This is the base of a 67 kg serving robot; 200 a year, on mopped floors. Datum: body axis, x left, y rear, in mm, both sides alike. Top face 30 above the floor.
- Posts: M8 from below at (70, −58), (97, 140). Skirt: M5 from below at (227; 0, 50, 100).
- Threads wanted: M6 (212, −75), (178, 90), (90, 44), (30, −41); M5 (100.5, 100), (25, 269); M4 (0 and 48, −43), and left only (169 and 211, 150).
- Drive units drop out downward: motor x 10–152, y ±31; pivot x 92–162, forward of it; wheel x 162–198, y ±75.
- Front castor supports press up at x 208, y −110, up to 420 N. Their two gussets, 4 thick, are welded on at x 82, y −80 to −36, and take load from the front posts.
- Rear castors swivel at (170, 228), sweep radius 41; their supports stand 88 apart, turned 35° outward.
- Batteries cover x 0–77, y 65–245.
- Tag reader, x ±35, y −136 to −80: no metal within 25.
- Skirt's inside: (248, 50), (211, 258), (0, 295).

Everything stands on this piece, and most of it is screwed in from one side. I cut it from 8 mm S235 by laser, then drill and tap it in a jig. The thickness gives M6 a full thread without nuts.

The drive units leave two deep bays, so the front castors' load runs back along outer rails 36 mm wide. From the support to the rail's root is 188 mm: 420 N × 188 = 79 N m on a 36 x 8 section, or 206 MPa. That is under the yield of 235, with little to spare.

A 16 mm spine joins the front island, whose two tongues carry the front posts. Its front edge stops at y −54, which keeps the steel 25 mm from the tag reader.

The rear castor wells are 86 mm wide and open outward, so the castors can stand right behind the skirt. The rear corners have a radius of 110 to follow the skirt. Two 44 x 70 windows under the batteries save weight.

The part in FreeCAD (millimetres):

```python
"""Chassis plate. z = 0 is its underside, 22 above the floor."""

import FreeCAD as App
import Part
from FreeCAD import Vector

SIDES = (1, -1)
CLEAR = {3: 3.4, 4: 4.5, 5: 5.5, 6: 6.6, 8: 9, 10: 11}  # clearance holes
CHASSIS_T = 8
CHASSIS_CORNER = 110
CHASSIS_WINDOW = (44, 70, 8)
CHASSIS_WINDOW_Y = 111
CHASSIS_EDGE = [(60, -54), (60, -82), (90, -82), (90, -33), (8, -33), (8, 32), (104, 32), (104, 40), (158, 40), (158, 78), (202, 78), (202, -128), (215, -128), (238, -80), (238, 286)]
CASTORS = [(s * x, y, s * turn) for x, y, turn in ((150, -130, 18), (170, 228, -35)) for s in SIDES]  # x, y, turn of the castor's top plate
CASTOR_WELL = 86
PILLARS = [(70, -58), (-70, -58), (97, 140), (-97, 140)]
BATTERY = (77, 181, 167)
BATTERY_X = 38.5
BATTERY_Y = 155
PAD_GAP = 7.5
CLIP_Y = 100
CLAMP_SCREW_X = 25
DOME_BLOCK_Y = 50
DOME_SCREW_X = 227
DOME_SCREW_STEP = 50
SENSOR_PLATE_SCREWS = [(x, -43) for x in (48, 0, -48)]
BREAKER_X = 190
BREAKER_Y = 150
BREAKER_HOLES = 42
MODULE_SCREWS = [(212, -75), (178, 90), (90, 44), (30, -41)]
DOME_SCREWS = [(DOME_SCREW_X, k * DOME_SCREW_STEP) for k in (-1, 0, 1)]
BATTERY_REAR = BATTERY_Y + BATTERY[1] / 2
BATTERY_SIDE = BATTERY_X + BATTERY[0] / 2
CLIP_SCREW, CLIP_X, CLAMP_Y = 16, BATTERY_SIDE + PAD_GAP, BATTERY_REAR + PAD_GAP
CLIP_SCREWS = [(s * (CLIP_X + CLIP_SCREW), CLIP_Y) for s in SIDES]
CLAMP_SCREWS = [(s * CLAMP_SCREW_X, CLAMP_Y + CLIP_SCREW) for s in SIDES]
PLATE_SCREWS = [(s * x, y) for s in SIDES for x, y in MODULE_SCREWS]
SKIRT_SCREWS = [(s * x, DOME_BLOCK_Y + y) for s in SIDES for x, y in DOME_SCREWS]
BREAKER_SCREWS = [(BREAKER_X + s * BREAKER_HOLES / 2, BREAKER_Y) for s in SIDES]


def holes(d, places):
    return [Part.makeCylinder(d / 2, CHASSIS_T, Vector(x, y, 0)) for x, y in places]


def both_sides(x, y):
    return [(s * x, y) for s in SIDES]


def at(x=0, y=0, z=0, turn=0):
    return App.Placement(Vector(x, y, z), App.Rotation(Vector(0, 0, 1), turn))


def upright_edges(shape):
    return [e for e in shape.Edges if e.BoundBox.ZLength > CHASSIS_T / 2]


points = [Vector(x, y, 0) for x, y in CHASSIS_EDGE + [(-x, y) for x, y in CHASSIS_EDGE[::-1]]]
plate = Part.Face(Part.makePolygon(points + points[:1])).extrude(Vector(0, 0, CHASSIS_T))
top = CHASSIS_EDGE[-1][1]
plate = plate.makeFillet(3, [e for e in upright_edges(plate) if e.CenterOfMass.y < top - 1])
plate = plate.makeFillet(CHASSIS_CORNER, [e for e in upright_edges(plate) if e.CenterOfMass.y > top - 1])

# the wells are open, so that the castors stand right behind the skirt
r = CASTOR_WELL / 2
arc = Part.Arc(Vector(-r, 0, 0), Vector(0, -r, 0), Vector(r, 0, 0)).toShape()
sides = Part.makePolygon([Vector(r, 0, 0), Vector(r, CASTOR_WELL, 0), Vector(-r, CASTOR_WELL, 0), Vector(-r, 0, 0)])
well = Part.Face(Part.Wire([arc] + sides.Edges)).extrude(Vector(0, 0, CHASSIS_T))
cuts = [well.transformed(at(x, y, turn=turn).toMatrix()) for x, y, turn in CASTORS[2:]]

# these save weight; the batteries cover them
width, length, corner = CHASSIS_WINDOW
window = Part.makeBox(width, length, CHASSIS_T, Vector(-width / 2, -length / 2, 0))
window = window.makeFillet(corner, upright_edges(window))
cuts += [window.translated(Vector(x, y, 0)) for x, y in both_sides(BATTERY_X, CHASSIS_WINDOW_Y)]

cuts += holes(CLEAR[8], PILLARS)
cuts += holes(CLEAR[5], SKIRT_SCREWS)
cuts += holes(6, PLATE_SCREWS)
cuts += holes(5, CLIP_SCREWS + CLAMP_SCREWS)
cuts += holes(4, SENSOR_PLATE_SCREWS + BREAKER_SCREWS)

result = plate.cut(cuts)
Part.show(result)
```
